- Job: closes the rear of a drone's centre fuselage, and ties the tailplane and a small fixed fin to it.
- Datum: the fuselage's end face, at seam height on the centreline.
- Fuselage end: 78 mm wide, 45 mm above the seam and 60 mm below, wall 1.4 mm. The tub below the seam is bonded to the cone; the deck above it is screwed on afterwards.
- Tailplane tubes run straight across: 12 mm diameter, 142 mm behind the datum and 6.5 mm down; 5 mm diameter, 115 mm behind and 6.2 mm down.
- Fin: plate 4 mm thick. Its tab lies 16 to 125 mm behind the datum and reaches down to 14 mm above the seam.
- Fin load: 13 N sideways, about 130 mm above the seam.
- Two servo leads, whose plugs need 16 × 8 mm of room, leave sideways, 168 mm behind the datum and 6.8 mm down.
- Elevators sweep the space from 222 mm behind the datum.
- Four tapping screws, 2.2 × 6.5 mm, go into the sides, two on each: 92 mm behind the datum and 3 mm up, and 175 mm behind and 10 mm up. They hold no other part.
- Outdoors, drizzle; 12 a year.

The cone must join a double-curved shell to two cross tubes and an upright plate. At 12 a year a mould isn't worth its cost, so I have it sintered in PA12, where the inner supports cost nothing extra.

The skin is 1.4 mm, like the fuselage's. A 15 mm spigot enters the fuselage with 0.15 mm all round. Below the seam adhesive fills this gap; above it the gap stays dry, so the deck can come off. The cone tapers over 205 mm and ends 17 mm short of the elevators.

A solid bar of 16 mm diameter runs across the inside round the 12 mm tube, for a long bond with walls of 1.9 mm. The small rod only passes through the skins.

The fin's tab sits in a 4.2 mm slot with 1.9 mm cheeks. Three 1.6 mm webs tie these cheeks to the shell, so the fin's side load doesn't bend the thin top skin alone. Slots of 16 × 8 mm pass the plugs. Four small screw bosses stand behind the sides. The open front lets the powder out.

CAD program (CadQuery, mm):

```python
"""Centre tail cone.

x points right, y forward and z up from the seam. The datum, the fuselage's end face, lies at y = -790.
"""

import math
import cadquery as cq

WALL = 1.4
BOND = 0.15
CENTRE = ((-995, 5, 11, 11), (-900, 27, 31, 36), (-700, 46, 53, 76), (-400, 60, 72, 110), (-100, 63, 78, 122), (220, 63, 73, 120),
          (450, 52, 58, 108), (580, 40, 47, 92), (668, 28, 38, 66))
FULL_TOP, FULL_BOTTOM = 3.2, 3.3
CENTRE_CONE_JOINT = -790
SLEEVE = 15
CONE_HEADS = ((-882, 3), (-965, 10))
PILOT_22 = 1.7
CENTRE_FIN_T = 4
CENTRE_FIN_TAB = (-915, -806, 14)
RIB_T = 1.6
TAIL_SPARS = (((-932, -6.5), 12), ((-905, -6.2), 5))
TAIL_CABLE = (-958, -6.8)
PLUG_WAY = (16, 8)
SIDES = (1, -1)


def block(x0, x1, y0, y1, z0, z1):
    return cq.Workplane("XY").box(x1 - x0, y1 - y0, z1 - z0, centered=False).translate((x0, y0, z0))


def across(d, y, z, x0=-100, x1=100):
    """A cylinder along the span."""
    return cq.Workplane("YZ", origin=(x0, y, z)).circle(d / 2).extrude(x1 - x0)


def blend(rows, at):
    """The sizes at one station, on curves through the rows that never overshoot them."""
    k = min(max(sum(r[0] <= at for r in rows) - 1, 0), len(rows) - 2)
    rates = [[(q - p) / (b[0] - a[0]) for p, q in zip(a[1:], b[1:])] for a, b in zip(rows, rows[1:])]
    slopes = [rates[0], *([2 * p * q / (p + q) if p * q > 0 else 0 for p, q in zip(a, b)] for a, b in zip(rates, rates[1:])), rates[-1]]
    h = rows[k + 1][0] - rows[k][0]
    t = (at - rows[k][0]) / h
    return [(1 + 2 * t) * (1 - t) ** 2 * a + t * (1 - t) ** 2 * h * p + t * t * (3 - 2 * t) * b + t * t * (t - 1) * h * q
            for a, b, p, q in zip(rows[k][1:], rows[k + 1][1:], slopes[k], slopes[k + 1])]


def unit_arch(full, count=16):
    """Evenly spaced points on half a superellipse, and their spacing."""
    turns = [k * math.pi / 800 for k in range(801)]
    fine = [(math.copysign(abs(math.cos(t)) ** (2 / full), math.cos(t)), abs(math.sin(t)) ** (2 / full)) for t in turns]
    run = [0]
    for a, b in zip(fine, fine[1:]):
        run.append(run[-1] + math.dist(a, b))
    points = []
    for k in range(1, count):
        s = run[-1] * k / count
        i = sum(r <= s for r in run) - 1
        points.append([p + (q - p) * (s - run[i]) / (run[i + 1] - run[i]) for p, q in zip(fine[i], fine[i + 1])])
    return [(1, 0), *points, (-1, 0)], run[-1] / count


def arch(centre, wide, high, full):
    """Half a superellipse from centre + wide over centre + high to centre - wide."""
    points, pitch = unit_arch(full)
    return cq.Edge.makeSpline([centre + wide * u + high * v for u, v in points], tangents=[high * pitch, high * -pitch],
                              parameters=list(range(len(points))), scale=False)


def hull_sizes(hull, y, inset=0.0):
    """Half width, height and depth at y, that far inside the paint."""
    sizes, ahead = blend(hull, y), blend(hull, y + 1)
    return [s - inset * math.hypot(1, a - s) for s, a in zip(sizes, ahead)]


def hull_width(hull, y, z, inset=0.0):
    w, top, bottom = hull_sizes(hull, y, inset)
    high, full = (top, FULL_TOP) if z > 0 else (bottom, FULL_BOTTOM)
    return w * max(1 - abs(z / high) ** full, 0) ** (1 / full)


def hull_section(hull, y, inset=0.0):
    """The outline at y."""
    w, top, bottom = hull_sizes(hull, y, inset)
    centre = cq.Vector(0, y, 0)
    return cq.Wire.assembleEdges([arch(centre, cq.Vector(w, 0, 0), cq.Vector(0, 0, top), FULL_TOP),
                                  arch(centre, cq.Vector(-w, 0, 0), cq.Vector(0, 0, -bottom), FULL_BOTTOM)])


def hull_body(hull, y0, y1, inset=0.0):
    """The solid between two stations."""
    count = max(round((y1 - y0) / 35), 2)
    stations = [y1 - (y1 - y0) * (1 - k / count) for k in range(count + 1)]
    return cq.Workplane(obj=cq.Solid.makeLoft([hull_section(hull, y, inset) for y in stations]))


def sleeve(hull, y, wall=WALL):
    """The spigot that reaches from a joint at y into the next shell, and the room inside it."""
    return hull_body(hull, y - 2, y + SLEEVE, wall + BOND), hull_body(hull, y - 8, y + SLEEVE + 1, wall + WALL + BOND)


def side_seats(hull, spots):
    """Where the heads of the screws bear, z pointing out of the side."""
    seats = []
    for y, z in spots:
        x, slope = hull_width(hull, y, z), hull_width(hull, y + 0.5, z) - hull_width(hull, y - 0.5, z)
        seats += [cq.Workplane(cq.Plane((s * x, y, z), (0, 0, 1), (s, -slope, 0))).workplane(offset=0.3) for s in SIDES]
    return seats


def skin_bosses(body, seats):
    """A spot-faced boss behind each small screw in a skin."""
    for seat in seats:
        body = body.union(seat.circle(5.5 / 2).extrude(-7.5))
    for seat in seats:
        body = body.cut(seat.circle(5 / 2).extrude(3)).cut(seat.circle(PILOT_22 / 2).extrude(-8))
    return body


end = CENTRE[0][0]
spigot, bore = sleeve(CENTRE, CENTRE_CONE_JOINT)
y0, y1, z = CENTRE_FIN_TAB

# The room inside, less the spar's sleeve, the fin's socket and its webs
room = (
    hull_body(CENTRE, end + 6, CENTRE_CONE_JOINT - 5, WALL)
    .cut(across(16, *TAIL_SPARS[0][0]))
    .cut(block(-4, 4, y0 - 2, y1 + 2, z - 2, 60))
)
for y in (y0 + 15, (y0 + y1) / 2, y1 - 15):
    room = room.cut(block(-60, 60, y - RIB_T / 2, y + RIB_T / 2, z - 2, 60))

cone = hull_body(CENTRE, end, CENTRE_CONE_JOINT).union(spigot).cut(room).cut(bore)

for (y, height), d in TAIL_SPARS:
    cone = cone.cut(across(d + BOND, y, height, -600, 600))

# A slot, long fore and aft, that a lead passes with its plug on
cone = cone.cut(cq.Workplane("YZ", origin=(-50, *TAIL_CABLE)).slot2D(*PLUG_WAY).extrude(100))
cone = cone.cut(block(-CENTRE_FIN_T / 2 - 0.1, CENTRE_FIN_T / 2 + 0.1, y0 - 0.1, y1 + 0.1, z, 60))

result = skin_bosses(cone, side_seats(CENTRE, CONE_HEADS))
```
